A water-cooled router spindle has its motor on the tool shaft. This part holds the winding and carries its turning field round the rotor.

- Seat: an aluminium water jacket, bored 96 mm at 20 °C, with a shoulder at the front. The part must not come loose when the water boils at 100 °C.
- Rotor: 53.2 mm across and 100 mm long, level with this part at both ends. Air gap 0.4 mm a side.
- Winding: three phases, two poles, 24 coil sides 15° apart. Each has 13 turns of five 0.6 mm wires, laid in from the bore. Copper may fill at most half of its space.
- Insulation: 0.25 mm film round each coil side, and a 3.6 mm wide film wedge that must not escape into the bore.
- Field: about 2.5 mWb a pole at 400 Hz (220 V / (4.44 × 400 × 52 turns × 0.95)).
- Reaction torque: 2.2 N m.
- 2,000 a year.

The field reverses 800 times a second, so the core is a stack of insulated 0.35 mm electrical steel sheets, stamped and interlocked. Sheets of 0.5 mm would double the eddy loss: (0.5 / 0.35)² = 2.

The outside is 96.1 mm, a 0.1 mm shrink fit. Over 80 K the aluminium bore outgrows the steel by 96 × 11.5e-6 × 80 = 0.088 mm, so 0.012 mm of grip remains. Tolerances can use that up, so it needs a test. The 54 mm bore gives the air gap. Both diameters are ground after stacking.

The 24 slots widen outward, which leaves teeth of an even 3.2 mm. They peak at 2.5 × π/2 / (12 × 3.2 × 100), about 1.0 T. Behind the slots, 9.5 mm of steel carries half the pole's field at 1.3 T. Each slot has about 58 mm² for 18.4 mm² of copper.

The 2.2 mm slot mouths let the wires in and hold the wedges back. Their lips are 0.8 mm thick, over twice the sheet, so they can be stamped.

The model, in FreeCAD:

```python
"""Stator core."""

from math import cos, radians, tan
import FreeCAD as App
import Part
from FreeCAD import Vector

STATOR_SHRINK = 0.1  # the aluminium jacket still grips when its water boils
CORE_L = 100
STATOR_D = 96
STATOR_BORE = 54
SLOTS, SLOT_MOUTH, SLOT_TOP_R, SLOT_FLOOR_R, SLOT_CORNER, TOOTH_W = 24, 2.2, 27.8, 38.5, 1, 3.2


def slot_half(r):
    """Half the width of a stator slot between parallel teeth."""
    return r * tan(radians(180 / SLOTS)) - TOOTH_W / 2 / cos(radians(180 / SLOTS))


def upright_edges(shape, x):
    """The edges along the core at the distance x."""
    return [e for e in shape.Edges
            if abs(e.CenterOfMass.x - x) < 1e-4 and abs(e.CenterOfMass.z - CORE_L / 2) < 1e-4]


def slot_section(top, inset=0, top_corner=0):
    """A stator slot on the x axis, from the radius top outward, less a lining."""
    floor, side = SLOT_FLOOR_R - inset, inset / cos(radians(180 / SLOTS))
    points = [Vector(r, way * (slot_half(r) - side), 0) for r, way in ((top, -1), (floor, -1), (floor, 1), (top, 1))]
    slot = Part.Face(Part.makePolygon(points + points[:1])).extrude(Vector(0, 0, CORE_L))
    slot = slot.makeFillet(SLOT_CORNER - inset, upright_edges(slot, floor))
    if top_corner:
        slot = slot.makeFillet(top_corner, upright_edges(slot, top))
    return slot


stock = 0

slot = slot_section(SLOT_TOP_R)
mouth = Part.makeBox(SLOT_MOUTH, SLOT_MOUTH, CORE_L, Vector((STATOR_BORE - SLOT_MOUTH) / 2, -SLOT_MOUTH / 2, 0))
slot = slot.fuse(mouth).removeSplitter()

core = Part.makeCylinder((STATOR_D + STATOR_SHRINK) / 2 + stock, CORE_L)
core = core.cut(Part.makeCylinder(STATOR_BORE / 2 - stock, CORE_L))
core = core.cut([slot.rotated(Vector(0, 0, 0), Vector(0, 0, 1), i * 360 / SLOTS) for i in range(SLOTS)])

result = core.removeSplitter()
Part.show(result)
```
